In a robot's parallel gripper each finger hangs on a pair of cranks, one on each side of it. The crank is driven by a hardened hexagon shaft, 6 mm across flats, and carries a 4 mm steel pin 52 mm away on which the finger turns. The pin must not turn or creep in the crank.

The finger's side lies 9.3 mm from the gripper's middle plane and the fixed side plate 13 mm, and the crank swings through 56° between them. At the actuator's peak of 1,000 N each crank transmits 2.5 N m, reversing with every grip. With four to a gripper, 1,200 are needed a year.

Only 3.7 mm lies between finger and side plate, so the crank is a flat bar 3 mm thick. It is milled from 7075-T6 plate, with 12 mm eyes joined by an 8 mm waist. If the full 2.5 N m reached that waist, it would see 2,500 / (3 × 8² / 6) = 78 MPa, which is modest for this alloy.

The drive end has a broached hexagon 6.03 mm across. It slides onto the shaft with little backlash and needs no key or screw, for which there is no room. Half of each flat bears at a time, with 2,500 / (6 × 3 × 1.5) = 93 MPa on average, which is the reason for the harder alloy.

The other eye is 3.98 mm, a press fit on the 4 mm pin. The waist runs into both eyes with 12 mm radii.

The part in CadQuery (millimetres):

```python
"""Finger crank."""

import cadquery as cq

SLIP = 0.03
PRESS = 0.02


def link_bar(length, eye, waist, thickness, bore):
    """A rod with two eyes, along x from the origin."""
    eyes = [(0, 0), (length, 0)]
    return (
        cq.Workplane("XY")
        .box(length, waist, thickness, centered=(False, True, False))
        .union(cq.Workplane("XY").pushPoints(eyes).circle(eye / 2).extrude(thickness))
        .edges("|Z")
        .filter(lambda e: abs(abs(e.Center().y) - waist / 2) < 0.01)
        .fillet(12)
        .cut(cq.Workplane("XY").pushPoints(eyes).circle(bore / 2).extrude(thickness))
    )


HEX = 6
FINGER_LINK = 52
LINK_T = 3
PIN_D = 4
FINGER_CRANK = (FINGER_LINK, 12, 8, LINK_T, PIN_D - PRESS)


def hexagon(across, z0, z1):
    return (
        cq.Workplane("XY", origin=(0, 0, z0))
        .transformed(rotate=(0, 0, 30))
        .polygon(6, across, circumscribed=True)
        .extrude(z1 - z0)
    )


crank = link_bar(*FINGER_CRANK).cut(hexagon(HEX + SLIP, 0, LINK_T))

result = crank
```
